We need the moving half of a detent that holds a drone's folding arm on its stops. It slides along the hinge's axis in a can that turns with the arm. The can's bore is 15.2 mm, with two opposite slots 4.1 mm wide; nothing may reach past 9 mm radius. A 5.97 mm pin runs through the middle.

A spring, 14.8 mm outside and of 2.3 mm wire, pushes from below with 210 N. Above stands a fixed cam: a straight ridge across the full diameter, with 90 degrees between its flanks and a 1 mm nose radius.

Front arms turn 120 degrees between their stops and rear arms 102; one part must serve both, and press the arm home at either end. On the open stop we want at least 1.2 N m, because the motor can jerk the arm with 0.76. It runs in grease. Make 3,200 a year.

The ridge must drop towards a valley beyond each stop, so that the spring keeps pushing when the arm has already met it. A straight ridge repeats every 180 degrees. Two vees 42 degrees apart therefore leave 138 degrees the other way round. With one vee 10 degrees past the open stop, the other lies 8 degrees past the front arm's folded stop and 26 past the rear arm's. One part fits all four hinges.

The flanks stand at 45 degrees. At about 7 mm radius, 210 N gives 1.5 N m. A 2.4 mm wide relief under each vee keeps the ridge's nose off the bottom, so the flanks carry the load.

Two ears, 4 mm wide, reach out 8.8 mm from the axis and run in the can's slots. Their ends are rounded to 8.8 mm radius about the bore's axis, 0.2 inside the limit; flat ends would put their corners at 9.02 mm radius, 0.02 past it. At 1.5 N m each takes about 90 N on 1.2 x 6.4 mm, or 12 MPa. On the stops the ridge lies askew in the vee and touches the flanks only at its two ends. That calls for hard steel, so I mill it from 42CrMo4 and harden it.

The model, in build123d:

```python
"""Hinge slider."""

import math
from functools import cache
from build123d import *

SLIDER_D, SLIDER_FLAT, SLIDER_EAR_W, SLIDER_EAR_R, SLIDER_BLEND, SLIDER_BORE = 15, 5.5, 4, 8.8, 1.7, 6.1
SLIDER_ROOT = 2.2
VEE_DEPTH = 4.2
VEE_RELIEF = 2.4
VEE_ANGLE = 21
ADD, CUT = Mode.ADD, Mode.SUBTRACT
HERE = Location()


def outline(points, r=0):
    """A polygon with corners of radius r; a point's third number is its own radius."""
    runs = []
    for k, p in enumerate(points):
        at, radius = Vector(p[0], p[1]), p[2] if len(p) > 2 else r
        a, b = ((Vector(q[0], q[1]) - at).normalized() for q in (points[k - 1], points[(k + 1) % len(points)]))
        half = math.radians(a.get_angle(b)) / 2
        back = radius / math.tan(half)
        runs.append([at + a * back, at + (a + b).normalized() * (radius / math.sin(half) - radius), at + b * back] if radius else [at])
    edges = []
    for run, following in zip(runs, runs[1:] + runs[:1]):
        if len(run) == 3:
            edges.append(Edge.make_three_point_arc(*run))
        if (run[-1] - following[0]).length > 1e-6:
            edges.append(Edge.make_line(run[-1], following[0]))
    return Face(Wire(edges))


def rect(x0, x1, y0, y1, r=0):
    return outline([(x0, y0), (x1, y0), (x1, y1), (x0, y1)], r)


def centred(w, h, r=0, x=0, y=0):
    return rect(x - w / 2, x + w / 2, y - h / 2, y + h / 2, r)


def disc(d, x=0, y=0):
    return Face(Wire.make_circle(d / 2, Plane((x, y, 0))))


def whole(half):
    """A half outline on +x, and its mirror image."""
    return list(half) + [(-p[0], *p[1:]) for p in half[::-1] if p[0]]


def across(axis, at):
    """The sketch plane square to an axis. Its coordinates are x, y for z; y, z for x; x, z for y."""
    return {"z": Plane.XY.offset(at), "x": Plane.YZ.offset(at), "y": Plane.XZ.offset(-at)}[axis].location


def pad(faces, a, b, axis="z", at=HERE, mode=ADD):
    """Extrudes sketches from a to b along an axis of the frame at."""
    frame = Plane(at)
    way = {"x": frame.x_dir, "y": frame.y_dir, "z": frame.z_dir}[axis]
    extrude([at * across(axis, a) * f for f in (faces if isinstance(faces, list) else [faces])], b - a, dir=way, mode=mode)


def cut(faces, a, b, axis="z", at=HERE):
    pad(faces, a, b, axis, at, CUT)


def slider_sketch():
    """A disc with two flats, and on each an ear that runs in a slot of the can. The ears' ends are round about the axis."""
    far = SLIDER_EAR_R + 1
    half = [(9, -SLIDER_FLAT), (9, SLIDER_FLAT), (SLIDER_EAR_W / 2, SLIDER_FLAT, SLIDER_BLEND), (SLIDER_EAR_W / 2, far)]
    cross = outline(whole([(SLIDER_EAR_W / 2, -far), (SLIDER_EAR_W / 2, -SLIDER_FLAT, SLIDER_BLEND), *half]))
    ears = (disc(2 * SLIDER_EAR_R) & centred(SLIDER_EAR_W + 1, 2 * far)).face()
    return (cross & (disc(SLIDER_D) + ears)).face()


@cache
def make_hinge_slider():
    top, relief = SLIDER_ROOT + VEE_DEPTH, VEE_RELIEF / 2
    with BuildPart() as slider:
        pad(slider_sketch(), 0, top)
        for turn in (VEE_ANGLE, -VEE_ANGLE):
            cut(outline(whole([(relief, SLIDER_ROOT), (relief, SLIDER_ROOT + relief), (VEE_DEPTH + 1, top + 1)])), -10, 10, "x", Rot(0, 0, turn))
        cut(disc(SLIDER_BORE), 0, top)
    return slider.part


result = make_hinge_slider()
```
